- Skeleton of a haptic arm's hand unit: it tilts on an axle and holds the handle's drive. Datum: the wrist centre; Z along the handle, Y along the tilt axis to the left, X forward.
- Tilt axle and push-rod post: 6.03 mm pins, pressed in from the right at Z 0 and Z -20. Their collars seat at Y -12.2.
- Gear motor: 22 mm across, axis at X -16, face at Z 4, body below. The socket on its side reaches X -4.7 at Z -29 to -35. Pilot 10 mm; M2 threads 8.5 mm either side of its axis, along Y.
- Handle shaft: on the Z axis, in bearings of 4 × 9 × 4 mm (Z 5 to 9) and 6 × 13 × 5 mm (Z 17 to 22). The upper one locates it both ways.
- Wheel on the shaft: radius 12.7 mm, Z 10 to 15. Its 4 mm buffer, at 9.8 mm radius, must stop it beyond ±121°.
- Cover: 26.2 mm wide inside, half round in front about the Z axis, with a 4.1 mm radius up from its floor at Z -43.6. Two M2 screws hold it to this part: from the right at X 0, Z -37.5, and from the left at X -21, Z 6.5.
- Load: 10 N at Z 74, the middle of the grip's shell; 0.78 N m of tilt.
- 80 a year.

Bearings, motor and tilt pins must keep their places to each other, so one block of 6061 holds them all.

- **Two plates.** The lower, 5 mm thick, takes the motor and the small bearing. The upper, 6 mm thick, takes the large one. The bearing centres are 12.5 mm apart, so 10 N at the hand loads the upper with 10 × 67 / 12.5 = 54 N.
- **One web,** 6.3 × 11 mm, joins them behind the pinion. The wheel therefore slides in from the open front. The 54 N, acting 25 mm away, twists the web to about 13 MPa.
- **Stop.** A curved recess in the upper plate's rim lets the buffer swing through the range and 2° beyond at each end.
- **Bar for the pins.** It is 12.2 mm deep, for a long press fit. Its 8.8 mm width leaves 0.6 mm to the motor's body and 0.3 mm to its socket. The 0.78 N m puts 39 N on each pin when the rod pulls square to the line between them, and more as the unit tilts.
- **Pin holes.** Only 1.4 mm of wall stands on either side of each pin. In a plain 6 mm hole, with 0.03 mm of interference, it reaches about 350 MPa, and 6061-T6 yields at 276 MPa. Both holes are therefore reamed to 6.015 mm: that halves the stress, to about 175 MPa, and still holds the pins.
- **Edge of the bar.** Left square, its front right edge clears the cover's round inside by 0.13 mm, and at its foot by only 0.01 mm, so the cover may not close. This edge therefore has a chamfer of 0.8 mm, which leaves 0.25 mm at the foot.

The small bearing is pressed in; the large one has 0.02 mm for retaining compound. Both seats are bored from above in one set-up.

The model, in CadQuery:

```python
"""Pod frame."""

import math
import cadquery as cq

SPIN_RANGE = (-121, 121)
OVERRUN = 2  # degrees from the end of a range to its buffer
SMALL_RING_FIT = 0.008
SLIP = 0.03  # play of pilots and sliding seats
LOCK = 0.02  # play of a journal or a bearing's seat, which retaining compound fills
LEAD = 0.3  # lead-in chamfer
PITCHES = {2: 0.4, 2.5: 0.45, 3: 0.5, 4: 0.7, 6: 1}
CLEARANCE = {2: 2.4, 2.5: 2.9, 3: 3.4, 4: 4.5}
SUNK_HEAD = 2.24  # ISO 10642 head, in thread diameters
BEARINGS = {6804: (20, 32, 7), 6800: (10, 19, 5), 688: (8, 16, 5), 686: (6, 13, 5), 695: (5, 13, 4), 685: (5, 11, 5), 684: (4, 9, 4)}
MODULE = 0.4
PINION_TEETH = 18
WHEEL_TEETH = 62
CENTRES = MODULE * (PINION_TEETH + WHEEL_TEETH) / 2
SMALL_PILOT = 10
SMALL_SCREW_R = 8.5
MOTOR_PLATE = 5
FRONT_PLATE = (12, 18)
STOP_R = 9.8
STOP_D = 4
WING_R = 11.3
BAND_R = 12.3
SPIN_FACE = 4
CORNER = 9
FRAME_HALF = 12.4
POD_TOP = 30.3
POD_TAIL_SCREW = -37.5
POD_SIDE_SCREW = -21
CRANK = 20
POD_BAR_Y, POST_D = (-12.2, 0), 6
POST_EASE = 0.015  # the pins' holes are this much larger, to spare the thin walls beside them
BAR_EDGE = 0.8  # chamfer that clears the cover's round inside


def polar(r, angle):
    return r * math.cos(math.radians(angle)), r * math.sin(math.radians(angle))


def oblong(plane, half, top, corner):
    """Section of a housing: half round about the driven axis, square with round corners over the motor."""
    k = corner * (1 - math.sqrt(0.5))
    return (
        plane.moveTo(0, half)
        .lineTo(corner - top, half)
        .threePointArc((k - top, half - k), (-top, half - corner))
        .lineTo(-top, corner - half)
        .threePointArc((k - top, k - half), (corner - top, -half))
        .lineTo(0, -half)
        .threePointArc((half, 0), (0, half))
        .close()
    )


def stop_slot(plane, r, swing, buffer, play=0.4):
    """The slot in which a buffered pin swings through a range and its overrun."""
    end = (swing[1] - swing[0]) / 2 + OVERRUN - math.degrees(play / 2 / r)
    half = (buffer + play) / 2
    (x, y), (dx, dy) = polar(r, end), polar(half, end + 90)
    tip = (x + dx, y + dy)
    return (
        plane.moveTo(*polar(r + half, -end))
        .threePointArc((r + half, 0), polar(r + half, end))
        .threePointArc(tip, polar(r - half, end))
        .threePointArc((r - half, 0), polar(r - half, -end))
        .threePointArc((tip[0], -tip[1]), polar(r + half, -end))
        .close()
    )


POD_RIDGE = CENTRES + BAND_R

plate_z, front = SPIN_FACE + MOTOR_PLATE, [SPIN_FACE + z for z in FRONT_PLATE]

motor_plate = oblong(
    cq.Workplane("XY", origin=(0, 0, SPIN_FACE)), FRAME_HALF, POD_RIDGE, CORNER - 2.3
).extrude(MOTOR_PLATE)

# bar for the pivot axle and the rod post, with a tail for the cover
bar = (
    cq.Workplane("YZ")
    .polyline([
        (POD_BAR_Y[0], POD_TAIL_SCREW - 3),
        (-8, POD_TAIL_SCREW - 3),
        (-8, -CRANK - 5),
        (POD_BAR_Y[1], -CRANK - 5),
        (POD_BAR_Y[1], SPIN_FACE),
        (POD_BAR_Y[0], SPIN_FACE),
    ])
    .close()
    .extrude(4.4, both=True)
    # chamfer on the bar's front right edge
    .edges("|Z and >X and <Y")
    .chamfer(BAR_EDGE)
)

bridge = cq.Workplane("XY", origin=(-POD_RIDGE, 0, plate_z)).box(
    POD_RIDGE - CENTRES - 6, 11, front[0] - plate_z, centered=(False, True, False)
)

# The plate that carries a wrist shaft's large bearing; the wheel's buffered pin swings round its boss.
front_face = cq.Workplane("XY", origin=(0, 0, front[0]))
thickness = front[1] - front[0]
front_plate = (
    front_face.circle(WING_R)
    .extrude(thickness)
    .union(
        cq.Workplane("XY", origin=(-POD_RIDGE, 0, front[0]))
        .box(POD_RIDGE, 11, thickness, centered=(False, True, False))
    )
    .cut(stop_slot(front_face, STOP_R, SPIN_RANGE, STOP_D).extrude(thickness))
)

# bevel that follows the slope of the cover
bevel = (
    cq.Workplane("XZ")
    .polyline([
        (-POD_TOP, front[0] - 1.5),
        (-19, front[1]),
        (-19, front[1] + 1),
        (-POD_TOP, front[1] + 1),
    ])
    .close()
    .extrude(10, both=True)
)

frame = motor_plate.union(bar).union(bridge).union(front_plate).cut(bevel)

# motor seat, its screws and the small bearing's seat
_, outer, width = BEARINGS[684]
small_seat = outer - SMALL_RING_FIT
frame = (
    frame.copyWorkplane(cq.Workplane("XY", origin=(0, 0, plate_z)))
    .pushPoints([(-CENTRES, 0)])
    .hole(SMALL_PILOT + SLIP, MOTOR_PLATE)
    .pushPoints([(-CENTRES, -SMALL_SCREW_R), (-CENTRES, SMALL_SCREW_R)])
    .cskHole(CLEARANCE[2], SUNK_HEAD * 2, 90, MOTOR_PLATE)
    .pushPoints([(0, 0)])
    .cskHole(small_seat, small_seat + 2 * LEAD, 90, width)
    .pushPoints([(0, 0)])
    .hole(outer - 2, MOTOR_PLATE)
)

# large bearing's seat
_, outer, width = BEARINGS[686]
large_seat = outer + LOCK
frame = (
    frame.copyWorkplane(cq.Workplane("XY", origin=(0, 0, front[1])))
    .pushPoints([(0, 0)])
    .cskHole(large_seat, large_seat + 2 * LEAD, 90, width)
    .pushPoints([(0, 0)])
    .hole(outer - 1.6, thickness)
)

# pivot axle, rod post and tail screw
post_seat = POST_D + POST_EASE
frame = (
    frame.copyWorkplane(cq.Workplane("XZ", origin=(0, POD_BAR_Y[0], 0)))
    .pushPoints([(0, 0), (0, -CRANK)])
    .cskHole(post_seat, post_seat + 2 * LEAD, 90, -POD_BAR_Y[0])
    .pushPoints([(0, POD_TAIL_SCREW)])
    .hole(2, 5)
)

# a blind thread, with the tap drill's hole two pitches deeper
frame = (
    frame.copyWorkplane(
        cq.Workplane("ZX", origin=(POD_SIDE_SCREW, FRAME_HALF, SPIN_FACE + MOTOR_PLATE / 2))
    )
    .pushPoints([(0, 0)])
    .hole(2, 4)
    .pushPoints([(0, 0)])
    .hole(2 - PITCHES[2], 4 + 2 * PITCHES[2])
)

result = frame
```
